Background: the rowlocks of a toy rowing boat swivel in ears on the hull. Something under each ear has to keep the rowlock from lifting out, and turn with it. Measure down from the ear's underside.
- Ear hole: 4.8 mm, in an ear of 5 mm radius.
- Swivel: 4.6 mm across, its flat end 0.8 mm down, with a pilot hole 5.8 mm deep for an ST 2.2 × 6.5 pan head screw (head 4.2 × 1.8 mm).
- The screw must be driven tight without stopping the swivel; 0.3 mm of running gap.
- At least 5 mm of thread in the swivel.
- About 13 N of upward pull when a child holds the oar in mid-stroke.
- A child fits it from below with a screwdriver; no sharp screw head should stand out by more than 0.5 mm.
- Wet in use. 100,000 a year.

A round ABS moulding does this, made in a plain two-part mould. Its flange is 8 mm across, so it overlaps the 4.8 mm hole by 1.6 mm all round and stays within the ear's outline.

A recess 4.7 mm across and 0.5 mm deep fits over the swivel's end. It centres the collar while the screw is started. It also sets the gap: the collar seats on the swivel with its face 0.3 mm below the ear, however hard the screw is driven.

The screw bears on a floor 1.3 mm thick, which leaves 5.2 mm of it for the swivel. Below the floor a narrower skirt surrounds the head. The collar is 3.4 mm high in all, so the head stands out by only 0.2 mm.

The model, in CadQuery:

```python
"""Rowlock collar."""

from math import radians, tan
import cadquery as cq

WALL = 1.5
RIB_DRAFT = 0.6
CLEAR_D = 2.5
SEAT_D = 4.7
SWIVEL_D = 4.6
COLLAR_D, COLLAR_H, COLLAR_SINK, COLLAR_FLOOR = 8, 3.4, 0.5, 1.3


def make_rowlock_collar():
    """Its face under the ear is z = 0. A sunk screw clamps it to the swivel's end."""
    collar = (
        cq.Workplane("XZ")
        .polyline([
            (0, -COLLAR_H),
            ((COLLAR_D - 1.2) / 2, -COLLAR_H),
            ((COLLAR_D - 1.1) / 2, -WALL),
            ((COLLAR_D - 0.1) / 2, -WALL),
            (COLLAR_D / 2, 0),
            (0, 0),
        ])
        .close()
        .revolve(360, (0, 0, 0), (0, 1, 0))
        .faces(">Z")
        .workplane(origin=(0, 0, 0))
        .cboreHole(CLEAR_D, SWIVEL_D + 0.1, COLLAR_SINK)
    )
    seat_r = (SEAT_D - 0.1) / 2
    seat = cq.Solid.makeCone(
        seat_r,
        seat_r + COLLAR_H * tan(radians(RIB_DRAFT)),
        COLLAR_H,
        pnt=cq.Vector(0, 0, -COLLAR_SINK - COLLAR_FLOOR),
        dir=cq.Vector(0, 0, -1),
    )
    return collar.cut(cq.Workplane(obj=seat))


result = make_rowlock_collar()
```
